The rear journal of a small motor's shaft, Ø1.97, turns here at up to 3,600 rpm with no service for life. Depths are from the outer face of the motor's end plate. The plate offers a round seat, Ø8.8 H8 and 1 mm deep, with a Ø7.9 hole beyond.

The journal starts at 3.4 mm and ends in a dome at 0.58 mm. On the dome lies a loose thrust disc of Ø5, 0.2 to 0.8 mm thick, whose outer face is at 0.08 mm and which turns or tilts slightly; the bearing must leave it free. Inside the motor, the rotor's magnet ends at 2.4 mm and has a Ø5.2 bore, open down to 3.4 mm. The depths of shaft and magnet are nominal: the lengths of frame, motor and shaft vary, which can shift both by up to 0.3 mm either way, and the disc's thickness is chosen to keep its outer face in place. The bearing carries no thrust. Plan for 30,000 a year.

Sintered bronze holds its own oil, which answers the need for no service, and pressing powder gives all the steps in one stroke.

The flange is Ø8.84 and 0.9 mm thick, pressed into the Ø8.8 seat down to its step, so its outer face ends 0.1 mm deep. A 0.15 mm chamfer on the leading edge starts it straight. The Ø7.6 body passes the Ø7.9 hole and stops 0.5 mm before the magnet.

Length for the journal comes from a Ø4.9 hub that reaches 0.5 mm into the magnet's bore, with 0.15 mm all round, and ends 0.5 mm before the bore's end. With the rotor 0.3 mm further out, both gaps of 0.5 mm still keep 0.2 mm. The bearing bore is Ø2, with a 0.2 mm lead-in for the journal.

In the outer face a pocket of Ø5.2 × 1 mm houses the thrust disc. Even the 0.8 mm disc, tilted by 1.5°, stays 0.15 mm off its floor, so the disc rests on the shaft alone.

CAD program (CadQuery, mm):

```python
"""Rear bush, built from its outer face, which lies 0.1 mm below the end plate's; z points into the motor."""

import cadquery as cq

LEAD_IN = 0.2
REAR_BUSH_D, REAR_BUSH_T = 8.8, 0.9  # its flange is pressed down on the step in the end plate
REAR_BODY_D, REAR_BODY_L = 7.6, 1.8
REAR_HUB_D, REAR_BUSH_L = 4.9, 2.8
REAR_BORE_D = 2
REAR_PRESS, REAR_CHAMFER = 0.04, 0.15  # the flange is h6 and its seat H8
DISC_D = 5
DISC_POCKET_D, DISC_POCKET_L = DISC_D + 0.2, 1
stock = 0

bush = (
    cq.Workplane("XY")
    .circle((REAR_BUSH_D + REAR_PRESS + stock) / 2)
    .extrude(REAR_BUSH_T)
    .faces(">Z")
    .edges()
    .chamfer(REAR_CHAMFER + stock / 2)
    .faces(">Z")
    .workplane()
    .circle(REAR_BODY_D / 2)
    .extrude(REAR_BODY_L - REAR_BUSH_T)
    .faces(">Z")
    .workplane()
    .circle(REAR_HUB_D / 2)
    .extrude(REAR_BUSH_L - REAR_BODY_L)
    .faces("<Z")
    .workplane()
    .circle(DISC_POCKET_D / 2)
    .cutBlind(-DISC_POCKET_L)
    .faces(">Z")
    .workplane()
    .cskHole(REAR_BORE_D - stock, REAR_BORE_D + 2 * LEAD_IN, 90)
)

result = bush
```
